In an acid pump, two air-driven bellows work against the ends of a common rod. This part sits between one bellows and the rod, in the liquid. Distances count from the pump's middle, at mid-stroke.

- Rod: 15.9 mm, end face at 15.5 mm, with an M6 thread 11 mm deep whose first 2 mm are opened to 7 mm.
- Bellows: its closed end, soft and only 4 mm thick over a 65 mm bore, lies at 22.5 mm and is flat to 83 mm across. It only leans on the part.
- Pump's centre wall: face at 13 mm, in a 90 mm chamber, with a 17.6 mm mouth for the rod. The part must stop on it, 2.5 mm from mid-stroke.
- Force: at most 1860 N, at 5.2 strokes a second.
- HF, HCl, H2SO4, H2O2 and NH4OH, 15 to 40 °C. No metal, and no blind holes that hold liquid.
- 100 a year.

The bellows' end is too thin to carry its own air pressure, so the plate has to back all of it. At 74 mm across, less a 1 mm chamfer, it covers the 65 mm bore with 3.5 mm to spare, and leaves 8 mm all round for the liquid in the 90 mm chamber.

Its 7 mm thickness fills the space between rod and bellows. The face toward the rod is flat and doubles as the stop. It meets the centre wall on about 4000 mm², so 1860 N gives only 0.5 MPa, which spares the wall at every stroke.

An M6 stud, 10 mm long and in one piece with the plate, screws into the rod; a separate screw would add a joint in the acid. To tighten it, a key with two pins fits 6 mm holes, 50 mm apart. They go right through, but the bellows' end lies over them and shuts that side, which alone would leave pockets 7 mm deep that hold liquid, and the brief forbids those. So each hole has a groove, 2 mm wide and 2 mm deep, milled in the face toward the bellows from the hole straight out to the rim, and flushes through it. The bellows' end, which bridges the 6 mm holes, bridges the narrower grooves too.

PCTFE stands these acids and is stiffer than PTFE, which would creep under the load. The plate is turned from rod, then drilled and milled.

CAD program (FreeCAD, mm):

```python
"""Pump push plate. Backs a bellows' end, and stops on the centre wall."""

import math

import FreeCAD as App
import Part
from FreeCAD import Vector

STUD = 6
STROKE = 5
CENTRE_WALL = 13
PUSH_D, PUSH_T, PUSH_STUD, PUSH_PIN, PUSH_PINS = 74, 7, 10, 6, ((-25, 0), (25, 0))
PUSH_GROOVE = 2  # width and depth
ROD_END = CENTRE_WALL + STROKE / 2
BELLOWS_Z = ROD_END + PUSH_T


def round_bar(d, z0, z1, point=(0, 0)):
    """Cylinder along z."""
    x, y = point
    return Part.makeCylinder(d / 2, z1 - z0, Vector(x, y, z0))


def profile(*points):
    """Half section of a round piece from (diameter, z) corners."""
    corners = [Vector(d / 2, 0, z) for d, z in points]
    return Part.Face(Part.makePolygon(corners + corners[:1]))


def stud(foot, tip):
    """Corners of a chamfered stud, from its foot to the axis."""
    return [(STUD, foot), (STUD, tip - math.copysign(0.7, tip - foot)), (STUD - 1.4, tip), (0, tip)]


section = profile((0, BELLOWS_Z), (PUSH_D - 2, BELLOWS_Z), (PUSH_D, BELLOWS_Z - 1), (PUSH_D, ROD_END), *stud(ROD_END, ROD_END - PUSH_STUD))
plate = section.revolve(Vector(0, 0, 0), Vector(0, 0, 1), 360)
plate = plate.cut([round_bar(PUSH_PIN, ROD_END, BELLOWS_Z, p) for p in PUSH_PINS])  # for a pin key; they go through, but the bellows covers one end
plate = plate.cut([Part.makeBox(PUSH_D, PUSH_GROOVE, PUSH_T, Vector(x if x > 0 else x - PUSH_D, y - PUSH_GROOVE / 2, BELLOWS_Z - PUSH_GROOVE))
                   for x, y in PUSH_PINS])  # grooves from the holes out to the rim, so that they flush

result = plate
Part.show(result)
```
